- Moves one guide roller toward or away from its shaft to take up play, then holds it there.
- Sits in a round seat in an aluminium carriage body: 16 mm diameter, 7 mm deep, open at the top. It may not stand above the seat.
- The roller's M5 axle comes up through a 6.7 mm hole in the middle of the seat's floor and screws into this part, ending 0.25 mm below its top. Tightened, it clamps with 3,000 N.
- Roller movement wanted: at least 0.5 mm each way from the middle setting, within an eighth of a turn.
- Side load from the roller: up to 150 N.
- Turned by hand from above, with the axle slack.
- 20,000 a year; indoor dust.

An eighth of a turn has to give 0.5 mm, so the thread sits 0.75 mm off centre: 0.75 x sin 45° = 0.53 mm. The 6.7 mm hole allows 0.85 mm, which leaves 0.1 mm round the axle.

The part is a disc, 15.94 mm in diameter and 7 mm high, so it turns in its seat with 0.06 mm of play. It is turned from free-cutting steel bar, then drilled and tapped off centre and copper plated. Steel lets about 6 mm of M5 thread take the 3,000 N.

Friction keeps the setting. On the seat's floor it resists with about 3,000 x 0.15 x 5.5 = 2,500 N·mm, while the roller turns it with 150 x 0.75 = 113 N·mm at most.

Two 3 mm holes, 10.5 mm apart, take a pin spanner. Their line is square to the offset, so it shows where the roller stands.

CAD program (FreeCAD, mm):

```python
"""Eccentric."""

from math import radians, tan

import FreeCAD as App
import Part
from FreeCAD import Vector

AXLE_M = 5
MOUTH = 0.4  # chamfer at the mouth of a hole
SEAT_D = 16
OFFSET = 0.75
ECCENTRIC_CHAMFER = 0.4
ECCENTRIC_H = 7
SEAT_PLAY = 0.06
ECCENTRIC_D = SEAT_D - SEAT_PLAY
PIN_D, PIN_PITCH, PIN_DEPTH = 3, 10.5, 3.5  # for a pin spanner


def blind_hole(d, depth):
    """The room of a chamfered hole below z = 0 with its drill point."""
    r = d / 2
    points = [(0, 0), (r + MOUTH, 0), (r, -MOUTH), (r, -depth), (0, -depth - r / tan(radians(59))), (0, 0)]
    profile = Part.Face(Part.makePolygon([Vector(x, 0, z) for x, z in points]))
    return profile.revolve(Vector(0, 0, 0), Vector(0, 0, 1), 360)


def circles(shape, r):
    """The circular edges of radius r."""
    return [e for e in shape.Edges if isinstance(e.Curve, Part.Circle) and abs(e.Curve.Radius - r) < 1e-6]


eccentric = Part.makeCylinder(ECCENTRIC_D / 2, ECCENTRIC_H)
eccentric = eccentric.makeChamfer(ECCENTRIC_CHAMFER, circles(eccentric, ECCENTRIC_D / 2))

eccentric = eccentric.cut(Part.makeCylinder(AXLE_M / 2, ECCENTRIC_H + 2, Vector(OFFSET, 0, -1)))
eccentric = eccentric.makeChamfer(MOUTH, circles(eccentric, AXLE_M / 2))

pin_hole = blind_hole(PIN_D, PIN_DEPTH)
for y in (-PIN_PITCH / 2, PIN_PITCH / 2):
    eccentric = eccentric.cut(pin_hole.translated(Vector(0, y, ECCENTRIC_H)))

result = eccentric
Part.show(result)
```
